A wooden lounger wheel, 194 mm across and 22 mm wide, has a groove 8 mm wide and 4 mm deep round the middle of its rim and needs a quiet, grippy tread for paving, grass and door sills. The axle sits 101 mm above the floor, level with fixed feet elsewhere, and a leg stands 15.5 mm from the wheel's middle plane; each wheel carries up to 750 N. The tread stays outdoors in sun and rain, must go on by hand without glue, and is needed 10,000 times a year.

EPDM rubber stands up to sun and ozone. The tyre is as wide as the rim, 22 mm, so it keeps 4.5 mm clear of the leg. Its outside diameter is 202 mm, twice the axle height.

A bead 8 mm wide and 4 mm high sits in the groove and keeps the tyre from walking off. To fit, the bead's 185 mm bore must stretch over the 194 mm rim, about 5%, which rubber takes by hand. The bore is moulded at 193 mm, 1 mm under the rim, so the tyre grips.

At this volume a compression mould pays. It parts in the middle plane, where the bead is, so both halves draw straight off with no undercut. The wall is an even 4.5 mm beside the bead, and the tread's edges have 2 mm radii.

CAD program (OpenSCAD, mm):

```openscad
// Tyre.

$fn = 96;

TYRE_D = 202;
WHEEL_D = 194;
WHEEL_T = 22;
BEAD_W = 8;  // the bead holds the tyre on
BEAD_H = 4;
TYRE_BORE = WHEEL_D - 1;  // as moulded; the rim stretches it by about as much as the load flattens it

BEAD_R = 0.5;
TREAD_R = 2;
LAP = 1;  // how far the bead runs into the tread

module tread_section() {
    hull() {
        translate([TYRE_BORE / 2, -WHEEL_T / 2])
            square([LAP, WHEEL_T]);
        for (s = [-1, 1])
            translate([TYRE_D / 2 - TREAD_R, s * (WHEEL_T / 2 - TREAD_R)])
                circle(r = TREAD_R);
    }
}

module bead_section() {
    hull() {
        translate([TYRE_BORE / 2, -BEAD_W / 2])
            square([LAP, BEAD_W]);
        for (s = [-1, 1])
            translate([TYRE_BORE / 2 - BEAD_H + BEAD_R, s * (BEAD_W / 2 - BEAD_R)])
                circle(r = BEAD_R);
    }
}

module tyre() {
    rotate_extrude($fn = 360)
        union() {
            tread_section();
            bead_section();
        }
}

tyre();
```
